- Connects a carbon bracing rod to the side of a frame rail on a multicopter.
- Rod: 8 mm outside diameter. Its length can be up to 2 mm off at each end, because the welded frame varies.
- Rail: a flat face, 40 mm high. The rod's axis meets it 56° away from square.
- Fixing: an M4 screw comes square through the rail and stands 5 mm out of the face. An 8 mm steadying sleeve ends flush with that face.
- Load: the rod steadies a beam's tip against motor torque. 8.3 N m at a lever of 427 mm gives about 19 N along the rod, in both directions, with vibration.
- Outdoor air, with damp and some rain.
- Eight a year.

The slant sets the size. A hole tapped square to the foot runs toward the side of the bar and breaks out. In 12 mm bar the thread stays whole for 5.9 mm, which covers the screw's 5 mm. In 10 mm bar it would be whole for only 4.7 mm.

So the part is a piece of 12 mm round 6061-T6, sawn at 56° and black anodised. The slanted foot is about 21 mm long and 12 mm wide, and seats on both rail and sleeve.

The socket is 8.1 mm wide, which leaves a thin film of epoxy, and 18 mm deep. With 2 mm kept free behind the rod, 16 mm is bonded, about 400 mm². That is ample for 19 N. Wet carbon corrodes bare aluminium, so the part is anodised after drilling, socket included, and the epoxy fills the gap round the rod. Saw, drill and tap are all it needs.

The model, in FreeCAD:

```python
"""Rail rod end."""

import math

import FreeCAD as App
import Part
from FreeCAD import Vector

TUBE_W = 30
TUBE_H = 40
RAIL_X = 450
RAIL_TIP = -1180
FRONT_Y = -400
RAIL_OUT = RAIL_X + TUBE_W / 2
ROD_D = 8
ROD_TIP_X = 955
ROD_STAGGER = 20
CROSS_ROD_Y = RAIL_TIP + ROD_STAGGER
END_L, END_SOCKET, END_PLAY = 36, 18, 0.1
STOUT_END_D = 12
NOSE_ROD = Vector(RAIL_OUT - ROD_TIP_X, CROSS_ROD_Y + ROD_STAGGER - FRONT_Y + TUBE_W / 2, -TUBE_H)
RAIL_END_ANGLE = math.degrees(NOSE_ROD.getAngle(Vector(-1, 0, 0)))
Y, Z = Vector(0, 1, 0), Vector(0, 0, 1)

d = STOUT_END_D
angle = RAIL_END_ANGLE

tilt = App.Rotation(Y, angle)
foot = tilt.multVec(Z)

end = Part.makeCylinder(d / 2, 2 * END_L, Vector(0, 0, -END_L))
socket = Part.makeCylinder((ROD_D + END_PLAY) / 2, END_SOCKET, Vector(0, 0, END_L - END_SOCKET))
end = end.cut(socket)

# the drill's point
point = Part.makeCone((ROD_D + END_PLAY) / 2, 0, 0.3 * (ROD_D + END_PLAY), Vector(0, 0, END_L - END_SOCKET), -Z)
end = end.cut(point)

# everything below the slanted foot
below = Part.makeBox(4 * END_L, 4 * END_L, 2 * END_L, Vector(-2 * END_L, -2 * END_L, -2 * END_L))
below.Placement = App.Placement(Vector(0, 0, 0), tilt) * below.Placement
end = end.cut(below)

hole = Part.makeCylinder(2, END_L / 2, Vector(0, 0, 0), foot)  # runs out through the side
end = end.cut(hole)

result = end.removeSplitter()
Part.show(result)
```
